Design the top of a wall-hung switch cabinet in a bottling hall. Depths are from the cabinet's back.
- The body is folded from 1.5 mm steel, 600 mm wide and 195 mm deep, open at the top. The roof is welded onto it.
- The door's front face is at 215 mm. The door closes under the roof with a gap of 1 mm, and water from above must not fall on the door's upper edge.
- The door turns on an M5 pivot screw, 9 mm from the left side and at 206 mm depth. The screw comes from above, is locked by a nut and must not wobble.
- The door weighs 5 kg, which pulls the pivot sideways with about 26 N.
- People reach over the cabinet and wipe it. 15 a year.

The roof does two jobs: it covers the door's upper edge, and it is the door's upper hinge. At 600 x 215 mm it ends level with the door's face, 20 mm in front of the body.

The pivot sets the thickness. Steel of 3 mm gives the M5 screw nearly four turns of thread, enough to guide it against 26 N, while the nut on top locks it. The body's own 1.5 mm would give less than two turns. It also keeps the overhang stiff without a fold, so nothing hangs down into the door's path.

DC01 matches the body for welding and painting. The plate is laser-cut and tapped, with corner radii of 3 mm to follow the body's folded corners. The outline is broken by 0.3 mm on both faces, since hands wipe over it and paint thins out on a sharp edge.

CAD program (build123d, mm):

```python
"""Cabinet roof."""

from functools import cache
from build123d import *

EDGE_BREAK = 0.3  # on cut sheet edges that a hand or a cable meets
CABINET_W = 600
CABINET_D = 215
SKIN = 1.5
END_T = 3
PIVOT_IN = 9
PIVOT = (-CABINET_W / 2 + PIVOT_IN, CABINET_D - PIVOT_IN)
X, Y, Z, O = Vector(1, 0, 0), Vector(0, 1, 0), Vector(0, 0, 1), Vector(0, 0, 0)
LOW = (Align.CENTER, Align.CENTER, Align.MIN)
CUT = Mode.SUBTRACT


def seat(at, way=Z, across=None):
    """A place whose z points along way and whose x points along across."""
    return Location(Plane(origin=at, x_dir=across or (Y if abs(way.X) > 0.9 else X), z_dir=way))


def length(ends):
    return ends[1] - ends[0]


def middle(ends):
    return (ends[0] + ends[1]) / 2


def pad(xs, ys, zs, r=0, along="z", mode=Mode.ADD):
    """Extrudes a rectangle between these limits; the edges that run along the named axis have radius r."""
    way, across, w, h, deep = {"x": (X, Y, ys, zs, xs), "y": (Y, Z, zs, xs, ys), "z": (Z, X, xs, ys, zs)}[along]
    with BuildSketch(Plane(origin=[middle(v) for v in (xs, ys, zs)], x_dir=across, z_dir=way)) as outline:
        RectangleRounded(abs(length(w)), abs(length(h)), r) if r else Rectangle(abs(length(w)), abs(length(h)))
    extrude(outline.sketch, amount=abs(length(deep)) / 2, both=True, mode=mode)


def boss(d, spots, way, deep, mode=Mode.ADD):
    with Locations(*[seat(spot, way) for spot in spots]):
        Cylinder(d / 2, deep, align=LOW, mode=mode)


def drill(d, spots, way, deep):
    boss(d, spots, way, deep, CUT)


def break_edges(rims, size):
    """Chamfers these cut edges or outlines; size 0 leaves the blank as it is cut."""
    if size:
        chamfer(list(dict.fromkeys(edge for rim in rims for edge in rim.edges())), size)


def outlines(piece, way, levels=(0, -1)):
    """The outlines of the faces that lie square to way, at these of their levels along it."""
    stacked = piece.faces().filter_by(Axis(O, way)).group_by(Axis(O, way))
    return [face.outer_wire() for level in levels for face in stacked[level]]


def cabinet_end():
    """y runs from the door back to 0."""
    pad((-CABINET_W / 2, CABINET_W / 2), (-CABINET_D, 0), (0, END_T), 2 * SKIN)
    drill(5, [(PIVOT[0], -PIVOT[1])], Z, END_T)  # tapped for the door's pivot


@cache
def make_cabinet_roof(edge=EDGE_BREAK):
    with BuildPart() as plate:
        cabinet_end()
        break_edges(outlines(plate, Z), edge)
    return plate.part


result = make_cabinet_roof()
```
